A hand-tightened screw cap closes the filler of a drone's spray tank, and the joint needs a seal that works on an as-blown plastic neck, which is not quite flat. The neck's end is a ring, 80 mm inside and 88.8 mm outside. Inside the cap, just below its flat roof, there is a recess 92.8 mm across above a thread that narrows to 89.3 mm; with the cap done up, the roof stands 2 mm above the neck. The seal has to stay in the cap when it comes off, and meets pesticide splashes. Quantity: 3,000 a year.

An uneven neck and hand torque call for something that gives a lot under little force, so I use closed-cell EPDM foam rather than solid rubber. It is 3 mm thick and is squeezed to 2 mm, a third of its height, which takes up the neck's unevenness. About 100 N should do that, to be tested. EPDM withstands water-based spray, but the oily solvents in some pesticide concentrates swell it, so a soak in those is to be tested too.

The outside is 92 mm. That fits the 92.8 mm recess but is larger than the 89.3 mm thread, so the ring is pushed past the thread once and then stays in the cap. The inside is 78 mm, 1 mm a side smaller than the neck's opening, so the whole face of the neck is covered even when the ring sits off centre.

A flat ring needs no mould: it is die cut from sheet.

The model, in build123d:

```python
"""Fill gasket."""

from collections import namedtuple
from build123d import *

Thread = namedtuple("Thread", "d pitch depth angle crest first turns relief")
NECK_THREAD = Thread(d=92, pitch=5, depth=1.6, angle=50, crest=1, first=-18.5, turns=3, relief=(-5.9, 2))
NECK_BORE = 80
ON_BASE = (Align.CENTER, Align.CENTER, Align.MIN)
FILL_GASKET = (NECK_THREAD.d, NECK_BORE - 2, 3)


def make_ring(outside, inside, thickness):
    with BuildPart() as part:
        Cylinder(outside / 2, thickness, align=ON_BASE)
        Hole(inside / 2)
    return part.part


result = make_ring(*FILL_GASKET)
```
